On the unassisted side of a therapy jacket, the upper arm needs a sleeve that stays close but never holds the arm back. Measure from the shoulder's centre, down the arm.

The shoulder's cloth is sewn on at 85 mm and the lower part of the sleeve at 250 mm. The arm is 83 × 92 mm at the upper seam, 98 × 98 mm at 170 mm and about 89 × 88 mm at the lower seam. A woven panel will be stitched on the inner side, from 88 to 226 mm and about 90 mm wide round the arm at its top, and a strap with a small sensor goes round the top 40 mm. The sleeve is pulled up over the hand and elbow. It sees no load beyond dressing and the arm's movement. One per jacket, 20 jackets a year.

The girth decides the cloth. The upper end is about 277 mm round when it is in place, but on its way up it has to pass 308 mm at 170 mm down the arm. That is 31 mm, or 11% of the whole girth. The woven panel holds about 90 mm of it near the upper end and doesn't stretch, so the other 187 mm have to give all 31 mm, about 17%. A knit gives that and a plain woven cloth doesn't.

So this is a closed tube of 1 mm knit, 165 mm long, cut flat to its pattern and sewn up. It follows the arm with 0.3 mm of ease; a looser tube would bunch under the strap and let the sensor shift.

I leave out any opening. The stretch already lets it on, and a zip here would put a hard line under the strap. Both ends are square to the arm, so the two seams are plain rounds.

The part in CadQuery (millimetres):

```python
"""Left sleeve."""

import math
import cadquery as cq

ARM = [  # z from the shoulder's centre with the arm straight; to the outer side, to the inner side, half depth
    (-530, 19, 31, 23),
    (-480, 25, 35, 28),
    (-450, 31, 38, 32),
    (-400, 37, 42, 38),
    (-330, 44, 46, 43),
    (-280, 43, 43, 42),
    (-230, 46, 45, 45),
    (-170, 52, 46, 49),
    (-145, 53, 43.5, 49),
    (-120, 53, 41, 49),
    (-85, 51, 32, 46),
    (-55, 42, 20, 36),
]
AROUND = 48  # points round a section
UPPER_ARM = 280
KNIT = (0.3, 1.3)
STRAP_FROM = 85  # down the arm
ELBOW_HALF = 30


def even(rows, count):
    """Rows at even steps, on curves that pass through the given ones and never overshoot them."""
    steps = [math.hypot(b[0] - a[0], b[1] - a[1]) for a, b in zip(rows, rows[1:])]
    rates = [[(v - u) / h for u, v in zip(a, b)] for a, b, h in zip(rows, rows[1:], steps)]
    slopes = [rates[0], *([2 * p * q / (p + q) if p * q > 0 else 0 for p, q in zip(a, b)] for a, b in zip(rates, rates[1:])), rates[-1]]
    out = []
    for i in range(count):
        s, k = i * sum(steps) / (count - 1), 0
        while k < len(steps) - 1 and s > steps[k]:
            s, k = s - steps[k], k + 1
        t, h = s / steps[k], steps[k]
        out.append([(1 + 2 * t) * (1 - t) ** 2 * a + t * (1 - t) ** 2 * h * p + t * t * (3 - 2 * t) * b + t * t * (t - 1) * h * q
                    for a, b, p, q in zip(rows[k], rows[k + 1], slopes[k], slopes[k + 1])])
    return out


def arm_ring(row):
    """Points round a level, elliptical section."""
    z, outer, inner, half = row
    turns = [math.radians(70 + 360 * k / AROUND) for k in range(AROUND)]
    return [cq.Vector((outer - inner + (outer + inner) * math.cos(t)) / 2, half * math.sin(t), z) for t in turns]


def grown(rings, height):
    """The rings moved outward, square to their surface; the first and the last stay flat."""
    out = []
    for i, ring in enumerate(rings):
        flat = (ring[AROUND // 3] - ring[0]).cross(ring[2 * AROUND // 3] - ring[0])
        along = [rings[i + 1][k] - rings[i - 1][k] if 0 < i < len(rings) - 1 else flat for k in range(AROUND)]
        out.append([p + (ring[(k + 1) % AROUND] - ring[k - 1]).cross(along[k]).normalized() * height for k, p in enumerate(ring)])
    return out


def closed(ring):
    return cq.Wire.assembleEdges([cq.Edge.makeSpline(ring, periodic=True, parameters=list(range(len(ring) + 1)))])


def arm(height):
    """The straight arm's form, hanging from the shoulder's centre, with its outer side toward +X."""
    rings = [arm_ring(row) for row in even(ARM, 26)]
    return cq.Workplane(obj=cq.Solid.makeLoft([closed(ring) for ring in grown(rings, height)]))


def down(start, end):
    """The stretch of the arm between two distances from the shoulder."""
    return cq.Workplane("XY", origin=(0, 0, -end)).box(180, 180, end - start, centered=(True, True, False))


result = (
    arm(KNIT[1])
    .intersect(down(STRAP_FROM, UPPER_ARM - ELBOW_HALF))
    .cut(arm(KNIT[0]))
)
```
